Radio noise must not leak between a module cage and the window that it looks through, so this piece earths the one to the other all round. The cage's nose is 14.5 x 9.45 mm outside and stands flush with the face of a 1.0 mm steel panel, centred in a window of 15 x 10.4 mm, which has a notch 6.5 mm wide and 1.4 mm deep under its middle for a module's latch post; the panel is painted outside but bare inside, and is pushed on from the front, blind. From that face, the cage's circuit board begins 10.5 mm back, and a latch 5 mm wide swings down through the middle of the cage's underside. Each switch has two cages: 40,000 pieces a year.

The gap is only 0.25 mm at the sides and 0.475 mm above and below, so the spring must be very thin: phosphor bronze strip of 0.05 mm, nickel-plated as bought, stamped in a progressive die and wrapped round the nose.

A 2 mm band, 7.5 to 9.5 mm back, is laser-welded to the cage and stays clear of the board. Nine fingers 2.6 mm wide run forward from it: three on top, two on each side, two below. Band and underside are open for 6.5 mm at the middle, where the latch swings.

Each finger rises to a crest 1.3 mm behind the face and slopes back down to the cage at its tip. The panel's edge meets that slope and presses it down 0.2 mm, so it can't catch a free end. Held at both ends, a finger gives an estimated 0.6 N, still to be tested.

The model, in FreeCAD:

```python
"""Cage fingers."""

import math

import FreeCAD as App
import Part
from FreeCAD import Vector

SHEET = 1.0
MOUTH_W, MOUTH_H = 15, 10.4
NOTCH_W = 6.5
CAGE_W = 14
CAGE_H = 8.95
CAGE_T = 0.25
CAGE_TOP = CAGE_H + 2 * CAGE_T
FINGER_T, FINGER_R, FINGER_W, FINGER_PRESS = 0.05, 0.2, 2.6, 0.2
FINGER_TIP, FINGER_CREST, FINGER_ROOT, BAND_FRONT, BAND_REAR = 0.1, 1.3, 7, 7.5, 9.5
CAGE_FINGERS = {"top": [-3, 0, 3], "side": [-1.5, 1.5], "bottom": [-5.2, 5.2]}


def bent_line(corners, radii):
    """Edges along the corners, with an arc of its radius at each inner one."""
    edges, last = [], corners[0]
    for before, corner, after, r in zip(corners, corners[1:], corners[2:], radii):
        u, v = (before - corner).normalize(), (after - corner).normalize()
        half = u.getAngle(v) / 2
        start, end = corner + u * (r / math.tan(half)), corner + v * (r / math.tan(half))
        middle = corner + (u + v).normalize() * (r / math.sin(half) - r)
        edges.append(Part.LineSegment(last, start).toShape())
        edges.append(Part.Arc(start, middle, end).toShape())
        last = end
    edges.append(Part.LineSegment(last, corners[-1]).toShape())
    return edges


def strip(points, thickness, radius):
    """Section of bent sheet, from the corners of its middle line."""
    slopes = [math.atan2(z1 - z0, y1 - y0) for (y0, z0), (y1, z1) in zip(points, points[1:])]
    below, above = [], []
    for (y, z), a, b in zip(points, slopes[:1] + slopes, slopes + slopes[-1:]):
        reach = thickness / 2 / math.cos((b - a) / 2)
        dy, dz = -reach * math.sin((a + b) / 2), reach * math.cos((a + b) / 2)
        below.append(Vector(0, y - dy, z - dz))
        above.append(Vector(0, y + dy, z + dz))

    inner, outer = radius, radius + thickness
    radii_below = [inner if b < a else outer for a, b in zip(slopes, slopes[1:])]
    radii_above = [outer if b < a else inner for a, b in zip(slopes, slopes[1:])]
    edges = bent_line(below, radii_below)
    edges.append(Part.LineSegment(below[-1], above[-1]).toShape())
    edges += bent_line(above[::-1], radii_above[::-1])
    edges.append(Part.LineSegment(above[0], below[0]).toShape())
    return Part.Face(Part.Wire(edges))


def finger_path(gap):
    """Middle line of a finger over its wall, drawn free: the window's inner rim, gap from the wall, presses its ramp down."""
    t = FINGER_T / 2
    rise = (gap + FINGER_PRESS - FINGER_T) * (FINGER_CREST - FINGER_TIP) / (SHEET - FINGER_TIP)
    return [(FINGER_TIP, t), (FINGER_CREST, t + rise), (FINGER_ROOT, t), (BAND_FRONT, t)]


def band_block(w, h, radius):
    """Block of w x h over the band's depth, rounded along Y."""
    block = Part.makeBox(w, BAND_REAR - BAND_FRONT, h, Vector(-w / 2, BAND_FRONT, -h / 2))
    edges = [e for e in block.Edges if abs(e.tangentAt(e.FirstParameter).y) > 0.9]
    return block.makeFillet(radius, edges)


def make_fingers(w, h, window_w, window_h, rows):
    """About the middle of a shield of w x h."""
    bore = band_block(w, h, FINGER_R)
    band = band_block(w + 2 * FINGER_T, h + 2 * FINGER_T, FINGER_R + FINGER_T).cut(bore)
    fingers = []
    for turn, row, size, window in ((0, "top", h, window_h), (90, "side", w, window_w), (180, "bottom", h, window_h), (270, "side", w, window_w)):
        section = strip(finger_path((window - size) / 2), FINGER_T, FINGER_R)
        finger = section.extrude(Vector(FINGER_W, 0, 0))
        for u in rows[row]:
            placed = finger.translated(Vector(u - FINGER_W / 2, 0, size / 2))
            fingers.append(placed.rotated(Vector(0, 0, 0), Vector(0, 1, 0), turn))
    return band.multiFuse(fingers)


notch = Part.makeBox(NOTCH_W, 2 * BAND_REAR, CAGE_TOP, Vector(-NOTCH_W / 2, -BAND_REAR, -CAGE_TOP))
fingers = make_fingers(CAGE_W + 2 * CAGE_T, CAGE_TOP, MOUTH_W, MOUTH_H, CAGE_FINGERS)
fingers = fingers.cut(notch)  # open under the latch

result = fingers.removeSplitter()
Part.show(result)
```
